The line blade of a surge cartridge lies on one side of a plastic wall, and the varistor face that it must be connected to lies on the other, facing away; 200,000 of these connections are needed a year. Measured from the centre of the varistor, 34 mm square and 3.6 mm thick, the way through the wall is a 7.3 x 0.65 mm slot, 18.5 mm up and 3.6 mm to the rear, and the blade's accessible face is 6.3 mm from the varistor's outer face, with its tail between 13.5 and 17.9 mm up. The varistor is potted before the blade is fitted, with 1.25 mm of resin over its outer face; the opposite face has a 30 mm square electrode, and the connection must pass one 40 kA surge (8/20 µs, about 22,000 A²s).

One piece of 0.5 mm copper both covers the varistor's face and reaches the blade, which saves a joint. It is made in a progressive die and tinned for soldering.

The plate is 30 mm square, 2 mm short of the varistor's straight edges except where the tab crosses. The surface path to the opposite electrode is then 2 + 3.6 + 2 = 7.6 mm there, but 3.6 + 2 = 5.6 mm at the tab, which also passes that electrode at 3.25 mm through resin; plates out to the edge would leave only the 3.6 mm thickness.

A 7 mm wide tab passes the varistor's edge with 1.25 mm to spare and goes through the slot. It leaves the die straight, because a folded end could not pass a 0.65 mm slot and would block the blade. Once the blade is in place, the end is folded down on its tail and soldered over about 25 mm².

The tab is the smallest section, at 7 x 0.5 = 3.5 mm². A 40 kA surge warms it by 0.0051 x 22,000 / 3.5² = 9 K, so thicker copper is not needed.

The model, in build123d:

```python
"""Outer electrode. Its tab is folded down on the line blade's tail after potting, and soldered there.

The varistor's centre is at (-4, -31.6, 0); x runs towards the blade, y to the rear and z up.
"""

from build123d import *

RIB = 1.2
BLADE_T = 1
TAIL_Y = -31.5
TAIL_Z = (13.5, 17.9)
DECK_X = -BLADE_T / 2
TUB_X = DECK_X - RIB
MOV_T = 3.6
MOV_Y = -31.6
FOIL_W = 30
FOIL_T = 0.5
LEAD_W = 7
HOT_TAB = (-39.5, 8)
COLD_TAB = (TAIL_Y + LEAD_W / 2, 18.5)
INNER_X = TUB_X - FOIL_T / 2
OUTER_X, FOLD_X = INNER_X - MOV_T - FOIL_T, (BLADE_T + FOIL_T) / 2
OUTER_LINE = [(OUTER_X, -FOIL_W / 2), (OUTER_X, COLD_TAB[1]), (FOLD_X, COLD_TAB[1]), (FOLD_X, TAIL_Z[0] + 0.5)]
RELIEF_W, RELIEF_Z = 1, HOT_TAB[1] - 1.5


def bar(u0, u1, v0, v1, mode=Mode.ADD):
    """A rectangle between its bounds."""
    with Locations(((u0 + u1) / 2, (v0 + v1) / 2)):
        Rectangle(abs(u1 - u0), abs(v1 - v0), mode=mode)


def ribbon(line, thickness, radius):
    """The edge view of a strip that is bent along its middle line."""
    with BuildSketch() as edge:
        with BuildLine():
            FilletPolyline(line, radius=radius + thickness / 2)
        trace(line_width=thickness)
    return edge.sketch


line = OUTER_LINE
tab = COLD_TAB

with BuildPart() as foil:
    with BuildSketch(Plane.YZ.offset(line[0][0])):
        with Locations((MOV_Y, 0)):
            Rectangle(FOIL_W, FOIL_W)
        if tab[1] < FOIL_W / 2:
            bar(tab[0] - LEAD_W / 2 - RELIEF_W, tab[0] + LEAD_W / 2 + RELIEF_W, RELIEF_Z, FOIL_W, Mode.SUBTRACT)
    extrude(amount=FOIL_T / 2, both=True)
    with BuildSketch(Plane.XZ.offset(-tab[0])):
        add(ribbon(line, FOIL_T, FOIL_T))
    extrude(amount=LEAD_W / 2, both=True)

result = foil.part
```
